Design the removable right side of a bench machine's cabinet. It comes off for greasing and wiring.

Datum: the cabinet's outer right face, its top, and the middle of its length.

- The cabinet is 285 mm high. Its end caps begin 322 mm either side of the middle.
- Behind the panel, M4 nuts sit 315 mm either side of the middle, at 10.5, 142.5 and 274.5 mm below the top.
- On top, the panel reaches inward over a guide rail that lies 37.5 to 55.5 mm in from the outer face and 1.5 mm below the top. The rail has M3 threads 46.5 mm in, 315 mm either side of the middle, with countersunk mouths.
- A moving bellows begins 57 mm in. Nothing may stand above the cabinet's top there.
- The cabinet holds 220 V wiring, so the panel must be earthed. The earth strap needs an M4 stud, 10 mm long, on the panel's inner face, 285 mm in front of the middle and 200 mm below the top.
- Solvent splashes are possible.
- 60 pieces a year.

The side and the strip over the guide can be one sheet with a long bend, which leaves no seam where ink may drip. DC01, 1.5 mm thick, fills the step above the guide exactly. It is laser cut, bent twice and powder coated. The earth stud is a bought weld stud, which the program leaves out. It is welded on before coating, and its thread and flange are masked so that they stay bare.

The panel is 643 mm long, which leaves 0.5 mm to each end cap. The top flange reaches 56.5 mm in: it covers the guide and stops 0.5 mm short of the bellows. A 15 mm flange stiffens the lower edge.

Six 4.5 mm holes take the M4 screws. The two M3 screws on top must lie flush, so they are countersunk. A full countersink would leave a sharp edge in such thin sheet. A 4.8 mm hole removes that edge and leaves a land about 0.5 mm high; the head's tip sits in the guide's own countersink. These two holes are drilled after bending.

CAD program (OpenSCAD, mm):

```openscad
// Right panel.

$fn = 96;

WIDTH = 585;
SKIN = 1.5;
FLANGE = 15;
BOTTOM = 65;
TOP = 350;
SIDE_X = WIDTH / 2;
SEAM_Y = 322;
SEAM_GAP = 0.5;
PANEL_SCREW_Y = 315;
PANEL_SCREW_PITCH = 132;
MID_Z = (BOTTOM + TOP) / 2;
LANE_X = 156;
LANE_HALF = 80;
RIM_HOLE = 4.8;
GUIDE_IN = 81;
GUIDE_OUT = 99;
GUIDE_MID = (GUIDE_IN + GUIDE_OUT) / 2;

PANEL_SCREW_CLEARANCE = 4.5;  // M4
RIM_SCREW = 3;                // M3, countersunk
BEND = 2 * SKIN;              // outside radius of the bends
HEIGHT = TOP - BOTTOM;
RIM_END = LANE_X + LANE_HALF - SIDE_X;
eps = 0.01;

// The area within the bends, from x = left, with corners of radius r on the right
module bend_area(r, left) {
    inset = BEND - r;
    hull() {
        for (z = [-BEND, BEND - HEIGHT])
            translate([-BEND, z]) circle(r);
        translate([left, inset - HEIGHT])
            square([-BEND - left, HEIGHT - 2 * inset]);
    }
}

// The section of the bent sheet, drawn in x, z
module section() {
    difference() {
        bend_area(BEND, RIM_END);
        bend_area(BEND - SKIN, RIM_END - 1);
        // the bottom flange is shorter than the rim
        translate([RIM_END - 1, -HEIGHT - 1])
            square([-FLANGE - RIM_END + 1, SKIN + 2]);
    }
}

module panel_screw_holes() {
    for (y = [-PANEL_SCREW_Y, PANEL_SCREW_Y], k = [-1:1])
        translate([eps, y, MID_Z - TOP + k * PANEL_SCREW_PITCH])
            rotate([0, -90, 0])
                cylinder(d = PANEL_SCREW_CLEARANCE, h = SKIN + 2 * eps);
}

module rim_screw_holes() {
    sink = 0.62 * RIM_SCREW;
    for (y = [-PANEL_SCREW_Y, PANEL_SCREW_Y])
        translate([LANE_X + GUIDE_MID - SIDE_X, y, 0]) {
            // 90 degree countersink
            translate([0, 0, -sink])
                cylinder(r1 = RIM_SCREW / 2, r2 = 1.12 * RIM_SCREW + eps, h = sink + eps);
            // leaves a land under the countersink
            translate([0, 0, -SKIN - eps])
                cylinder(d = RIM_HOLE, h = SKIN + 2 * eps);
        }
}

difference() {
    rotate([90, 0, 0])
        linear_extrude(height = 2 * (SEAM_Y - SEAM_GAP), center = true)
            section();
    panel_screw_holes();
    rim_screw_holes();
}
```
